- Lower half of a propellant tank on a spacecraft. One a year.
- Contents: HFC-134a, liquid and vapour. A relief valve opens at 17 bar, reached at 60 °C.
- The tank should hold about 27 litres, half of it in this piece.
- Upper edge: a flat stainless ring, 6.35 mm thick with a 370 mm bore. The dome meets its lower face, and the joint must stay tight for good.
- Lowest point: a stainless outlet with a spigot 20 mm across and 4 mm long, on the tank's axis.
- The tank is lowered through a support of 215 mm radius, with a 0.8 mm heater foil on the dome.

For a given pressure a sphere needs the thinnest wall, and a half sphere of 185 mm inside radius matches the ring's bore. Two of them with the ring hold 27 litres.

At 17 bar a 1.9 mm wall carries 1.7 x 185 / (2 x 1.9) = 83 MPa. Round the outlet's hole the stress can double to about 166 MPa before the welded outlet helps, still under the roughly 205 MPa at which 304 yields. This holds only if the finished wall is 1.9 mm everywhere, so it must be measured after forming.

304 is also ductile enough to spin over a mandrel, which costs far less for a single tank than press tools. It welds to the ring and outlet without a change of metal.

The hole at the pole is 20.2 mm, a sliding fit that centres the outlet for its weld. Even with the heater at its widest point the dome would reach only 188 mm radius and pass the support with 27 mm to spare.

The part in CadQuery (millimetres):

```python
"""Tank lower dome, drawn upside down: the edge that meets the ring lies on z = 0, and the outlet's hole is at the top."""

import math
import cadquery as cq

TANK_R = 185
TANK_WALL = 1.9
OUTLET_HOLE_D = 20.2


def dome(hole_d):
    hole_r = hole_d / 2
    outer_r = TANK_R + TANK_WALL
    c45 = math.cos(math.radians(45))
    return (
        cq.Workplane("XZ")
        .moveTo(TANK_R, 0)
        .lineTo(outer_r, 0)
        .threePointArc(
            (outer_r * c45, outer_r * c45),
            (hole_r, math.sqrt(outer_r**2 - hole_r**2)),
        )
        .lineTo(hole_r, math.sqrt(TANK_R**2 - hole_r**2))
        .threePointArc((TANK_R * c45, TANK_R * c45), (TANK_R, 0))
        .close()
        .revolve(360, (0, 0, 0), (0, 1, 0))
    )


def make_lower_dome():
    return dome(OUTLET_HOLE_D)


result = make_lower_dome()
```
